- Closes the outer side of a camera turret's cheek, over the tilt bearing and its drive.
- Datum: the cheek's flat outer face, z outward from it on the tilt axis.
- The face is 33 mm across, with a recess 30.2 mm across and 1.4 mm deep.
- Pilot holes for 2.2 x 6.5 thread-forming screws, 12.7 mm either side of the axis.
- Inside, a 20 mm motor ends 1 mm below the face, and a hollow shaft 2 mm below it. On one side a thin three-core lead crosses 1.5 mm above the face and turns down into the shaft.
- Keep within 6 mm of the face, and smooth to the air.
- It takes no landing load, only handling and spray.
- It must come off for service.
- 200 a year.

The lead needs height in the middle and the air wants no edges, so the cap is a shallow dome. It stands 4.8 mm high and runs out exactly at the cheek's edge. With a 1 mm wall, 3.8 mm is left inside at the centre, enough for the lead to turn into the shaft without being pinched.

I print it in resin: the wall is thin and must be smooth and tight, and two hundred a year don't justify a mould. Paint keeps the light off.

A spigot 29.8 mm across drops into the recess with 0.2 mm of play all round and centres the dome. At each screw a solid boss runs down to the floor of the recess, so that tightening squeezes the boss and not the thin dome. The screws are countersunk, with the tops of their heads 0.9 mm above the cheek's face, which leaves 4.2 mm of the 6.5 mm screw to grip in the cheek below the recess.

Each boss runs up into the dome at its full 6.4 mm across and ends inside the dome's wall, so that nothing of it shows outside. That leaves a 1 mm wall round the 4.4 mm countersink. A boss that tapers under the dome, with a 4.5 mm counterbore for a pan head, would break through to the inside in a slit up to 0.4 mm high and about 4 mm long, and on the outer side it would stand up to 0.55 mm proud of the dome. The pan head, 1.8 mm high, would stand about 0.7 mm proud there. The countersunk heads, at most 4.4 mm across, lie under the dome's surface even at their outermost point, where it is 0.95 mm above the cheek's face.

The joint has no seal of its own. A thin bead of peelable sealant under the rim and the screw heads keeps spray out of it, and still lets the cap come off.

The part in CadQuery (millimetres):

```python
"""Turret cap. z runs outward along the tilt axis from the turret's centre, so the cheek's outer face lies at z = 32."""

import math

import cadquery as cq

CLEAR = {1.6: 1.8, 2: 2.4, 2.5: 2.9, 3: 3.4}  # clearance holes
CHEEK = [(19.6, 25.6), (26, 22.8), (32, 16.5)]  # the cheek's outline: z, radius
CAP_APEX = 36.8
CAP_WALL = 1
CAP_SCREW_R = 12.7


def spun(outline):
    """A solid of revolution from (radius, height) corners about z."""
    return cq.Workplane("XZ").polyline(outline).close().revolve(360, (0, 0), (0, 1))


def dome_radius(apex, radius, height):
    """The radius of a sphere with its top at apex that passes through (radius, height)."""
    rise = apex - height
    return (radius**2 + rise**2) / (2 * rise)


def dome_middle(apex, radius, height):
    """A point (radius, height) on the dome, halfway out to its rim."""
    r = dome_radius(apex, radius, height)
    return radius / 2, apex - r + math.sqrt(r**2 - (radius / 2) ** 2)


CHEEK_OUT = CHEEK[-1][0]
CAP_SPIGOT_R = 14.9
CAP_SPIGOT_L = 1.2
CAP_SCREWS, CAP_SCREW_TOP = [(k * CAP_SCREW_R, 0) for k in (-1, 1)], CHEEK_OUT + 0.9
CAP_SCREW_HEAD_D = 4.4  # countersunk, 90 degrees

inner, foot = CAP_SPIGOT_R - 0.9, CHEEK_OUT - CAP_SPIGOT_L
rim = (CHEEK[-1][1], CHEEK_OUT)
inner_rim = (inner, CHEEK_OUT + 0.3)
part = (
    cq.Workplane("XZ")
    .moveTo(0, CAP_APEX)
    .threePointArc(dome_middle(CAP_APEX, *rim), rim)
    .lineTo(CAP_SPIGOT_R, CHEEK_OUT)
    .lineTo(CAP_SPIGOT_R, foot)
    .lineTo(inner, foot)
    .lineTo(*inner_rim)
    .threePointArc(dome_middle(CAP_APEX - CAP_WALL, *inner_rim), (0, CAP_APEX - CAP_WALL))
    .close()
    .revolve(360, (0, 0), (0, 1))
)

floor = foot - 0.2
boss = spun([(0, floor), (2.15, floor), (2.15, CHEEK_OUT - 0.7), (3.2, CHEEK_OUT + 0.1), (3.2, CAP_APEX), (0, CAP_APEX)])
dome_r = dome_radius(CAP_APEX, *rim)
# The bosses end halfway through the dome's wall, so that its outside stays smooth
within = (
    cq.Workplane("XY")
    .circle(CAP_SPIGOT_R)
    .extrude(CAP_APEX)
    .intersect(cq.Workplane("XY").sphere(dome_r - CAP_WALL / 2).translate((0, 0, CAP_APEX - dome_r)))
)
for x, y in CAP_SCREWS:
    part = part.union(boss.translate((x, y, 0)).intersect(within))

head, shank = CAP_SCREW_HEAD_D / 2, CLEAR[2] / 2
sunk = spun([(0, 0), (shank, 0), (shank, CAP_SCREW_TOP - head + shank), (head, CAP_SCREW_TOP), (head, CAP_APEX), (0, CAP_APEX)])
for x, y in CAP_SCREWS:
    part = part.cut(sunk.translate((x, y, 0)))

result = part
```
